A drone's folding arm is held open or folded by two face cams under a spring. One cam turns with the arm. You design the other, which slides along the pin but must not turn. The same piece serves all four arms, 1,200 a year.

- Turning cam: aluminium, 14 mm across, two opposite lobes 2.1 high with flanks rising 0.05 mm a degree. Its flat crests reach 10° either side of their middle on the front arms and 38° on the rear ones.
- The arms fold 112° in front and 168° at the rear. The crests face each other at mid-fold. Over the last 36° before each stop the cams must draw the arm in.
- Pin: 8.0 across.
- Barrel: bore 14.6, with two opposite keyways 3.4 wide, out to radius 9.3.
- Spring: 11.3 outside, 8.7 inside, 42 to 60 N on the back.
- Torque: up to 0.31 N m, greased.

Greased acetal runs well on aluminium, and 1,200 a year of a shape with helical flanks pay for a small mould.

The lobes follow from the other cam. Half a front fold is 56°. Take away 36° of draw and the 10° of the other crest, and 10° is left for mine. At the rear, 84 - 36 - 38 gives 10° again, so one piece fits all arms. The flanks have the same rise of 0.05 mm a degree and the same height of 2.1.

Two lugs, 3 mm wide and out to radius 9, run in the keyways. At 0.31 N m each bears about 19 N. The disc behind the lobes is 1.8 mm thick and gives the spring a flat seat.

The bore is 8.2 mm at the spring's face. The mould parts there, so bore and rim have 1° of draft toward the lobes. A flat on the rim, 0.7 deep, takes the gate and leaves its stub 1 mm of room to the barrel.

The part in CadQuery (millimetres):

```python
"""Sliding cam. Slides on the pin, pressed by the spring; its lugs keep it from turning in the barrel."""

import math
import cadquery as cq

DRAFT = math.tan(math.radians(0.7))
GATE_RELIEF = 0.7
CAM_D = 14
SLIDER_FLOOR = 1.8
SLIDER_BORE = 8.2
SLIDER_DRAFT = 1
KEY_R = 9
KEY_W = 3
CAM_LEAD = 0.05  # mm a degree: 27 degrees of slope at the mean radius, far from locking even when dry
CAM_DRAW, PRELOAD = 36, 6  # degrees over which the cams draw an arm to its stop, and by which the stop holds them short of their valleys
CAM_RAMP = CAM_DRAW + PRELOAD
LOBE_H = CAM_LEAD * CAM_RAMP
SLIDER_CREST = 10  # half the angle of a lobe's flat top


def lobe(crest):
    """A lobe on z = 0, with a flat top and helical flanks; it is trimmed to the cam afterwards."""
    def level(rise):
        half = crest + CAM_RAMP * (1 - rise)
        corners = [(2, -half), (12, -half), (17, 0), (12, half), (2, half)]
        return cq.Wire.makePolygon(
            [(r * math.cos(math.radians(a)), r * math.sin(math.radians(a)), rise * LOBE_H) for r, a in corners],
            close=True,
        )

    return cq.Workplane(obj=cq.Solid.makeLoft([level(k / 6) for k in range(7)]))


low, high = -SLIDER_FLOOR, LOBE_H + 1
taper = (high - low) * math.tan(math.radians(SLIDER_DRAFT))

envelope = (
    cq.Workplane("XZ")
    .polyline([
        (SLIDER_BORE / 2, low),
        (CAM_D / 2, low),
        (CAM_D / 2 - taper, high),
        (SLIDER_BORE / 2 + taper, high),
    ])
    .close()
    .revolve(360, (0, 0), (0, 1))
)

key_root = CAM_D / 2 - 1
key_mid = (key_root + KEY_R) / 2
keys = (
    cq.Workplane("XY", origin=(0, 0, low))
    .pushPoints([(-key_mid, 0), (key_mid, 0)])
    .rect(KEY_R - key_root, KEY_W)
    .extrude(SLIDER_FLOOR)
    .edges("|Z")
    .fillet(0.4)
)

# the gate's flat
gate = (
    cq.Workplane("YZ")
    .polyline([
        (CAM_D / 2 - GATE_RELIEF, low),
        (CAM_D, low),
        (CAM_D, high),
        (CAM_D / 2 - GATE_RELIEF - (high - low) * DRAFT, high),
    ])
    .close()
    .extrude(KEY_R, both=True)
)

cam = (
    cq.Workplane("XY", origin=(0, 0, low))
    .circle(CAM_D / 2 + 1)
    .extrude(SLIDER_FLOOR)
    .union(lobe(SLIDER_CREST))
    .union(lobe(SLIDER_CREST).rotate((0, 0, 0), (0, 0, 1), 180))
    .intersect(envelope)
    .union(keys)
    .cut(gate)
)

result = cam
```
